A gripper that turns bags on a palletizer is driven by a servo reducer through one pair of spur gears. Design the small gear.

- It meshes with a gear of module 2, 110 teeth, 20° pressure angle and 20 mm face width, at a centre distance of 132 mm.
- The reducer's shaft points down. It is 20 mm in diameter, with a 6 mm wide key.
- Heights below the carriage plate: the large gear's teeth lie from 24 to 44 mm, and the shaft ends at 53 mm.
- Torque is 22 N m in steady work and 64 N m at peak, in both directions, at up to 1,500°/s.
- The gear must not creep along the shaft. It is fitted from below, after the reducer.
- Dusty air, greased by hand. 40 a year.

Centre distance and module leave 132 x 2 / 2 − 110 = 22 teeth, a 5:1 step. That is above the 17 at which a 20° tooth starts to be undercut.

The peak torque puts 64 N m / 22 mm = 2.9 kN on a tooth. Over 20 mm of face that bends it with about 220 MPa, and in steady work with 75. C45 takes this bending without hardening, but its flanks don't take the pressure: about 480 MPa in steady work and 820 at peak, where unhardened C45 endures about 550. Repeated peaks would pit them. So the teeth must be induction-hardened to 50–55 HRC after hobbing, and the large gear's too, which bear the same pressure. Wear of the flanks is still to be tested. The blank is turned from bar, the keyway broached, and the teeth hobbed on the finished bore so that they run true to it.

Between bore and teeth the keyway leaves 6.7 mm of wall, more than three modules. A set screw can't pass through the teeth, so a hub of 36 mm diameter and 15 length stands above them. It carries an M6 thread opposite the key and stays 9 mm below the carriage plate.

CAD program (CadQuery, mm):

```python
"""Swivel pinion. Z points up from the underside of its teeth, 44 below the carriage plate."""

import math
import cadquery as cq

KEYS = {20: (6, 6, 3.5), 25: (8, 7, 4), 40: (12, 8, 5), 50: (14, 9, 5.5), 60: (18, 11, 7)}  # DIN 6885: width, height, depth in the shaft
HUB_PLAY = 0.02
MODULE = 2
PINION_TEETH = 22
GEAR_W = 20
BACKLASH = 0.15
PINION_HUB = (36, 15)


def keyway_floor(d):
    """The distance of a hub's keyway from its axis."""
    _, h, depth = KEYS[d]
    return d / 2 - depth + h + 0.3


def keyed_bore(d, length):
    """A bore with its keyway toward +x."""
    floor = keyway_floor(d)
    return (
        cq.Workplane("XY")
        .circle((d + HUB_PLAY) / 2)
        .extrude(length)
        .union(
            cq.Workplane("XY")
            .center(floor / 2, 0)
            .rect(floor, KEYS[d][0] + 2 * HUB_PLAY)
            .extrude(length)
        )
    )


def involute(module, teeth):
    """A spur gear of 20 degrees, with a tooth on +x."""
    pitch = module * teeth / 2
    base, tip, root = pitch * math.cos(math.radians(20)), pitch + module, pitch - 1.25 * module
    roll = lambda r: math.tan(math.acos(base / r)) - math.acos(base / r)
    half = lambda r: (math.pi * module / 2 - BACKLASH) / (2 * pitch) + roll(pitch) - roll(max(r, base))
    polar = lambda r, a: (r * math.cos(a), r * math.sin(a))
    low, step = max(base, root), 2 * math.pi / teeth
    mid = pitch - module / 4

    outline = cq.Workplane("XY").moveTo(*polar(root, -half(root)))
    for k in range(teeth):
        a = k * step
        if low > root:
            outline = outline.lineTo(*polar(low, a - half(low)))
        outline = (
            outline.threePointArc(polar(mid, a - half(mid)), polar(tip, a - half(tip)))
            .threePointArc(polar(tip, a), polar(tip, a + half(tip)))
            .threePointArc(polar(mid, a + half(mid)), polar(low, a + half(low)))
        )
        if low > root:
            outline = outline.lineTo(*polar(root, a + half(root)))
        outline = outline.threePointArc(polar(root, a + step / 2), polar(root, a + step - half(root)))
    return outline.close()


result = (
    involute(MODULE, PINION_TEETH)
    .extrude(GEAR_W)
    .union(cq.Workplane("XY", origin=(0, 0, GEAR_W)).circle(PINION_HUB[0] / 2).extrude(PINION_HUB[1]))
    .cut(keyed_bore(20, GEAR_W + PINION_HUB[1]))
    .cut(cq.Workplane("YZ", origin=(-18, 0, GEAR_W + 8)).circle(6 / 2).extrude(18))
)
```
